Datum: the face on which a small hand-held plug rests when fully home. Below it is a sprung socket with a 3.2 mm bore, whose gripping throat, 2.95 mm at rest, lies 8.9 to 9.5 mm down. A motor's steel can begins 13.6 mm down and must not be touched.

The plug's plastic floor is 2.6 mm thick with a 3.05 mm hole. Above it is a round room, 9.2 mm across at the floor. A 2 mm lead comes down through that room and must be soldered to the contact before the contact goes into the plastic.

The contact carries 0.19 A and must not be pushed or pulled out of the plug in use. Children may leave a plug slightly raised, and it should still conduct. Six per car, 180,000 a year.

Turning 180,000 pins would waste metal as chips, so this one is headed from brass wire, which also solders well.

The shank is 3.1 mm. That is 0.15 mm over the socket's throat, so the throat springs onto it, and 0.05 mm over the plastic hole, where it is pressed in. More interference than that could crack the plug's floor.

It reaches 12.7 mm below the datum, 0.9 mm short of the motor. The tip tapers over its last 0.6 mm, so the full diameter goes 2.6 mm past the throat. A plug left 2 mm proud still makes good contact.

The head is 5 mm across and 2 mm high. It rests on the plug's floor and takes the pull of unplugging, while four rings rolled into the shank hold against the push of plugging in. On a plain shank only the 0.05 mm press would resist the push, and a slightly wide hole or the plastic's creep can use that up. The rings lie from 0.3 to 2.3 mm under the head, within the floor and clear of the socket. They measure 3.2 mm over the crests and 3 mm in the grooves, so in a hole that is 0.05 mm too wide they still bite 0.05 mm a side. Each slopes gently toward the tip and steeply toward the head: it goes in more easily than it comes back. Rolling moves metal from groove to crest, so the mean stays 3.1 mm and the floor is stretched no further. A cup in the head's top, 2.2 mm across and 1.3 mm deep, holds the lead's end and the solder.

The part in CadQuery (millimetres):

```python
"""Plug pin. The lead is soldered into the cup in its head on the bench; then its ringed shank is pressed into the plug. z = 0 is the underside of the head."""

import cadquery as cq

PLUG_FLOOR = 2.6
PLUG_PIN, PLUG_PIN_REACH, PLUG_PIN_HEAD, PLUG_PIN_HEAD_HIGH = 3.1, 12.7, 5, 2  # its tip runs 3.2 past the socket's throat
SOLDER_CUP, SOLDER_CUP_DEPTH = 2.2, 1.3
RINGS, RING_PITCH, RING_CREST, RING_GROOVE, RINGS_FROM_HEAD = 4, 0.5, 3.2, 3, 0.3  # rolled; they keep the pin from being pushed out of the plug's floor


def turned(*outline):
    """A body of revolution about Z from (radius, height) corners."""
    return cq.Workplane("XZ").polyline(outline).close().revolve(360, (0, 0), (0, 1))


PLUG_PIN_TIP = -PLUG_FLOOR - PLUG_PIN_REACH


def plug_pin_outline():
    r, head, cup = PLUG_PIN / 2, PLUG_PIN_HEAD / 2, PLUG_PIN_HEAD_HIGH - SOLDER_CUP_DEPTH
    low = -RINGS_FROM_HEAD - RINGS * RING_PITCH
    rings = [p for k in range(RINGS) for p in ((RING_GROOVE / 2, low + k * RING_PITCH), (RING_CREST / 2, low + (k + 1) * RING_PITCH - 0.05))]  # steep toward the head
    return [(0, PLUG_PIN_TIP), (r - 0.4, PLUG_PIN_TIP), (r, PLUG_PIN_TIP + 0.6), (r, low - 0.05), *rings, (r, -RINGS_FROM_HEAD), (r, 0), (head, 0), (head, PLUG_PIN_HEAD_HIGH - 0.3),
            (head - 0.3, PLUG_PIN_HEAD_HIGH), (SOLDER_CUP / 2, PLUG_PIN_HEAD_HIGH), (SOLDER_CUP / 2, cup), (0, cup)]


result = turned(*plug_pin_outline())
```
